The telescope of a surveying instrument tilts on a steel journal. This part sits on the journal's outer end and carries the gear wheel that drives it, through a slip clutch.

Datum: the journal's end face; plus is outward.
- Journal: 20 mm diameter, 12.2 mm bore, three M2 holes on a 16 mm circle in its end
- Fixed bearing face at −14 mm; don't touch it
- Clutch stack with 32 mm bores: starts at −10.2 mm, wheel middle at −2 mm, ends in an M32×1 nut from +3 to +6.5 mm
- One washer of the stack, from +1 to +2 mm, has a 3.5 mm tongue reaching in to 14.8 mm from the axis, and must not turn
- A loose 2 mm plate with a 37 mm hole floats round the stack's inner end and needs a stop on the bearing side
- Slip torque 0.7 N m
- Outward limit: +8 mm
- 2,000 a year

Every surface but the keyway and screw holes is round about one axis, so the hub is turned from 303 stainless bar.

It is a cup over the journal's end. A 20 mm bore centres it, and a 2.5 mm end wall is drawn onto the end face by three M2 screws. Slip torque at their 8 mm radius is 88 N; with friction of 0.15, about 200 N of clamping from each screw holds it. The wall lies in a 23 mm recess, which the screw heads sink into.

Outside, a 31.97 mm seat takes the stack, then a relief groove and the M32×1 thread. A 40 mm shoulder at the inner end locates the stack. Being wider than 37 mm, it also stops the floating plate. It stays 0.5 mm clear of the bearing face.

A 4 mm keyway, open outward, has its floor 14.5 mm from the axis, which leaves 3 mm over the recess.

CAD program (FreeCAD, mm):

```python
"""Wheel hub. Its z runs outward along the axis; the journal's end face, the brief's datum, lies at z = 64."""

import math
import FreeCAD as App
import Part
from FreeCAD import Vector

CLEAR = {2: 2.4, 2.2: 2.5, 2.5: 2.9, 3: 3.4, 4: 4.5}  # clearance holes
PLAY = 0.03
WHEEL_W = 5
HUB_D = 32
HUB_SHOULDER = 40
HUB_FOOT = -8.2
HUB_END = 8.8
SHEET_T = 0.5
KEYWAY_W, KEYWAY_FLOOR, KEYWAY_END = 4, 14.5, 2  # keeps the pressure washer from turning, so that both faces of the wheel grip
BUSH_FACE = 44
BUSH_FLANGE_T = 6
TRUNNION_D = 20
TRUNNION_END = 64
END_BOLT_R = 8
ELEVATION_X = 62  # middle of the elevation wheel
UP = Vector(0, 0, 1)
X = Vector(1, 0, 0)


def polar(radius, degrees):
    return radius * math.cos(math.radians(degrees)), radius * math.sin(math.radians(degrees))


def circle_of(radius, count=3, first=0):
    return [polar(radius, first + 360 * k / count) for k in range(count)]


def peg(at, start, end, d):
    """A round pin of diameter d from height start to height end."""
    return Part.makeCylinder(d / 2, abs(end - start), Vector(*at, start), UP * (end - start))


def turned(*profile):
    """Revolves a section of (diameter, z), or (diameter, z, chamfer), about z."""
    points = []
    for k, (d, z, *edge) in enumerate(profile):
        here = Vector(d / 2, 0, z)
        beside = [Vector(p[0] / 2, 0, p[1]) for p in (profile[k - 1], profile[(k + 1) % len(profile)])]
        points += [here + (p - here).normalize() * edge[0] for p in beside] if edge else [here]
    section = Part.Face(Part.makePolygon(points + points[:1]))
    return section.revolve(Vector(0, 0, 0), UP, 360)


def clutch_seat(z):
    """Shoulder, seat and thread that take the clutch of a wheel whose middle lies at z."""
    relief = z + WHEEL_W / 2 + SHEET_T + 0.5
    return [(HUB_SHOULDER, z + HUB_FOOT, 0.3), (HUB_D - PLAY, z + HUB_FOOT), (HUB_D - PLAY, relief), (HUB_D - 1.5, relief), (HUB_D - 1.5, relief + 1.6), (HUB_D - PLAY, relief + 1.6), (HUB_D - PLAY, z + HUB_END, 0.7)]


def keyway(body, z):
    """Cuts the keyway into that seat."""
    r = KEYWAY_W / 2
    low, high = z + KEYWAY_END, z + HUB_END + 1
    left, right = Vector(KEYWAY_FLOOR, -r, low), Vector(KEYWAY_FLOOR, r, low)
    end = Part.Arc(left, Vector(KEYWAY_FLOOR, 0, low - r), right).toShape()
    sides = Part.makePolygon([right, Vector(KEYWAY_FLOOR, r, high), Vector(KEYWAY_FLOOR, -r, high), left])
    slot = Part.Face(Part.Wire([end, *sides.Edges]))
    return body.cut(slot.extrude(X * 3))


END_BOLTS = circle_of(END_BOLT_R, 3, 30)
BUSH_TOP = BUSH_FACE + BUSH_FLANGE_T
HUB_GAP = 0.5
HUB_WALL = TRUNNION_END + 2.5

hub = turned((TRUNNION_D, BUSH_TOP + HUB_GAP, 0.5), (HUB_SHOULDER, BUSH_TOP + HUB_GAP, 0.3), *clutch_seat(ELEVATION_X), (23, ELEVATION_X + HUB_END, 0.3), (23, HUB_WALL), (10, HUB_WALL), (10, TRUNNION_END), (TRUNNION_D, TRUNNION_END))
hub = keyway(hub, ELEVATION_X)
hub = hub.cut([peg(at, HUB_WALL, TRUNNION_END, CLEAR[2]) for at in END_BOLTS])

result = hub
Part.show(result)
```
